We need the walls and roof of a hydraulic oil tank that holds at least 40 litres to the brim. Datum is the rear lower edge, x forward, z up. A flat floor plate closes it below at z 0. Two 3 mm end plates close the sides, with their outer faces 610 mm apart. The tank may be 385 mm deep. A cover arches over it: above the end plates its underside is 248 mm up at the rear, 213 mm at x 285 and 185 mm at x 385. Two necks, 60 mm outside with M42 threads, are welded on the roof's centreline at x 118 and 249. The tank must stay oil-tight on a shaking machine. One per machine, 40 a year.

Every weld on an oil tank can leak, so I fold rear wall, roof and front wall from one sheet. Three bends leave seams only at the floor, the two ends and the necks. It is 3 mm S235, laser-cut and bent with a 3 mm inside radius, and 604 mm long to fit between the end plates.

The roof is 204 mm up. Carried straight to the front it would hit the cover, which is only 185 mm up there. So from x 285 the roof slopes down to 157 mm at the front wall.

Inside, the section is about 379 × 201 mm less the 2,350 mm² lost at the slope, or 73,800 mm². Times 604 mm, that is 44.6 litres.

Two 46 mm holes lie under the necks. They clear the M42 fittings and leave 7 mm of the neck's ring resting on the sheet for the weld.

The model, in OpenSCAD:

```openscad
/*
Tank shell, in the machine's coordinates: the rear lower edge, the brief's datum,
lies at x -570, z 711, and the roof's centreline on y 0.
*/

$fn = 96;
eps = 0.1;

CAP_HOLES = [[-452, 64], [-321, 64]]; // breather and filler: x, and the diameter of the cover's hole above, which is not used here
TANK_Z = 705;
TANK_REAR = -570;
TANK_FRONT = -185;
TANK_TOP = 915;
TANK_HALF = 305;
TANK_T = 3;
TANK_FLOOR_T = 6;
TANK_PROFILE = [
    [TANK_REAR, TANK_Z + TANK_FLOOR_T],
    [TANK_REAR, TANK_TOP],
    [-285, TANK_TOP],
    [TANK_FRONT, 868],
    [TANK_FRONT, TANK_Z + TANK_FLOOR_T]
];
NECK_THREAD = 42;

BEND_R = TANK_T; // inside radius of the bends
SKIRT = 20;      // profile's extra length below its open edge, trimmed off

// The profile with its corners rounded by r, on the bends' common centres.
module bent(r) {
    offset(r = r)
        offset(delta = -(BEND_R + TANK_T))
            polygon(concat(
                [[TANK_REAR, TANK_Z + TANK_FLOOR_T - SKIRT]],
                TANK_PROFILE,
                [[TANK_FRONT, TANK_Z + TANK_FLOOR_T - SKIRT]]
            ));
}

// Section of the sheet, whose outer face follows the profile; open at the bottom.
module folded() {
    difference() {
        bent(BEND_R + TANK_T);
        bent(BEND_R);
        translate([TANK_REAR - 1, TANK_Z + TANK_FLOOR_T - SKIRT - 1])
            square([TANK_FRONT - TANK_REAR + 2, SKIRT + 1]);
    }
}

difference() {
    rotate([90, 0, 0])
        linear_extrude(height = 2 * (TANK_HALF - TANK_T), center = true)
            folded();

    for (hole = CAP_HOLES)
        translate([hole[0], 0, TANK_TOP - TANK_T - eps])
            cylinder(d = NECK_THREAD + 4, h = TANK_T + 2 * eps);
}
```
